The last pinion of a steering servo turns on a fixed, hardened 1.99 mm pin and drives the output wheel, which has 30 teeth of module 0.5 (20°, shift −0.4) and lies 10 mm away, with 157 N at the teeth when stalled. From the pinion's lower end, the output wheel's face runs from 0 to 3.0 mm; a hardened driving wheel, 1.6 mm thick, must be fixed to the pinion from 3.3 to 4.9 mm up, by a hole with ten grooves 0.95 mm wide that end on a 5.185 mm circle. A fixed bush begins at 5.0 mm; speed reaches 500 rpm in grease, and 10,000 pieces a year are required.

With 157 N on a 3.0 mm face, this is one of the two hardest-worked gears in the train, so it is 16MnCr5, case-hardened. The hard bore also wears slowly on the pin.

Ten teeth follow from the centres: (10+30)×0.5/2 = 10. A shift of +0.4 thickens their roots. The root circle is 4.15 mm, which leaves 1.06 mm of steel round the 2.03 mm bore.

A solid gear and wheel would leave only 0.3 mm between them, too little for a hob to run out. So the pinion is turned from bar, hobbed over its full 4.9 mm, and joined to the wheel afterwards. Its top 1.6 mm is turned down to 5.2 mm, which makes the tooth tips 0.015 tight in the wheel's grooves. The full teeth below, 6.4 mm across, form the shoulder that sets the wheel's height. A small chamfer at the end starts the press.

The model, in FreeCAD:

```python
"""Third pinion."""

import math
import FreeCAD as App
import Part
from FreeCAD import Vector

LEAD_IN = 0.3
DECK_TOP = 14.2
MESH_4 = (0.5, 10, 30)
PRESSURE_ANGLE, SHIFT, BACKLASH = 20, 0.4, 0.02
THRUST_GAP = 0.05
FACE_GAP, OUTPUT_GAP = 0.4, 0.3  # over each of the train's first two wheels; over the output wheel, which cannot rise
BREAK = 0.1
WHEEL_1_FACE, WHEEL_2_FACE, WHEEL_3_FACE, OUTPUT_FACE = 0.8, 1.2, 1.6, 3.0
STUB_3_D = 5.2
PIN_BORE = 2.03
FLANGE_THICK = 0.3
GEAR_1_Z = DECK_TOP + FLANGE_THICK + THRUST_GAP
WHEEL_2_Z = GEAR_1_Z + WHEEL_1_FACE + FACE_GAP
PINION_3_Z = WHEEL_2_Z + WHEEL_2_FACE + FACE_GAP
WHEEL_3_Z = PINION_3_Z + OUTPUT_FACE + OUTPUT_GAP
GEARS_TOP = WHEEL_3_Z + WHEEL_3_FACE
PINION_3_LENGTH = GEARS_TOP - PINION_3_Z


def polar(radius, angle):
    return Vector(radius * math.cos(angle), radius * math.sin(angle), 0)


def mouth(d, z, way, size=LEAD_IN):
    """Lead-in of a bore that opens at z and runs up (1) or down (-1)."""
    return Part.makeCone(d / 2 + size, d / 2 - size, 2 * size, Vector(0, 0, z), Vector(0, 0, way))


def pinion_of(mesh):
    """Module, teeth and profile shift."""
    return mesh[0], mesh[1], SHIFT


def tip_d(module, teeth, shift):
    return module * (teeth + 2 + 2 * shift)


def root_d(module, teeth, shift):
    return module * (teeth - 2.5 + 2 * shift)


def half_tooth(r, module, teeth, shift, thinning=BACKLASH):
    """Half the angle that an involute tooth fills at radius r."""
    alpha = math.radians(PRESSURE_ANGLE)
    here = math.acos(min(1, module * teeth / 2 * math.cos(alpha) / r))
    thick = module * (math.pi / 2 + 2 * shift * math.tan(alpha)) - thinning
    return thick / (module * teeth) + math.tan(alpha) - alpha - math.tan(here) + here


def spline(points):
    curve = Part.BSplineCurve()
    curve.interpolate(points)
    return curve.toShape()


def toothed(module, teeth, shift, thinning=BACKLASH):
    """Outline of a spur gear with round roots and a tooth on +X."""
    tip, root = tip_d(module, teeth, shift) / 2, root_d(module, teeth, shift) / 2
    radii = [tip - module * k / 2 for k in (4, 3, 2, 1, 0)]
    halves = [half_tooth(r, module, teeth, shift, thinning) for r in radii]
    pitch = 2 * math.pi / teeth
    edges = []
    for k in range(teeth):
        rising = [polar(r, k * pitch - h) for r, h in zip(radii, halves)]
        falling = [polar(r, k * pitch + h) for r, h in zip(radii, halves)]
        following = polar(radii[0], (k + 1) * pitch - halves[0])
        edges.append(spline(rising))
        edges.append(Part.Arc(rising[-1], polar(tip, k * pitch), falling[-1]).toShape())
        edges.append(spline(falling[::-1]))
        edges.append(Part.Arc(falling[0], polar(root, (k + 0.5) * pitch), following).toShape())
    return Part.Face(Part.Wire(edges))


def stub_relief(stub_d, z_end, z_shoulder):
    """What is turned off a pinion's upper end."""
    height = z_end - z_shoulder
    ring = Part.makeCylinder(stub_d, height, Vector(0, 0, z_shoulder))
    stub = Part.makeCylinder(stub_d / 2, height - BREAK, Vector(0, 0, z_shoulder))
    lead = Part.makeCone(stub_d / 2, stub_d / 2 - BREAK, BREAK, Vector(0, 0, z_end - BREAK))
    return ring.cut(stub.fuse(lead))


pinion = pinion_of(MESH_4)
length = PINION_3_LENGTH
stub_d = STUB_3_D
z_end = PINION_3_LENGTH
z_shoulder = WHEEL_3_Z - PINION_3_Z

# turned by half a pitch, so that the seams of the round faces lie between two teeth
relief = stub_relief(stub_d, z_end, z_shoulder)
relief.rotate(Vector(0, 0, 0), Vector(0, 0, 1), 180 / pinion[1])

part = toothed(*pinion).extrude(Vector(0, 0, length))
part = part.cut(relief)
part = part.cut(Part.makeCylinder(PIN_BORE / 2, length))
part = part.cut(mouth(PIN_BORE, 0, 1, BREAK))
part = part.cut(mouth(PIN_BORE, length, -1, BREAK))

result = part
Part.show(result)
```
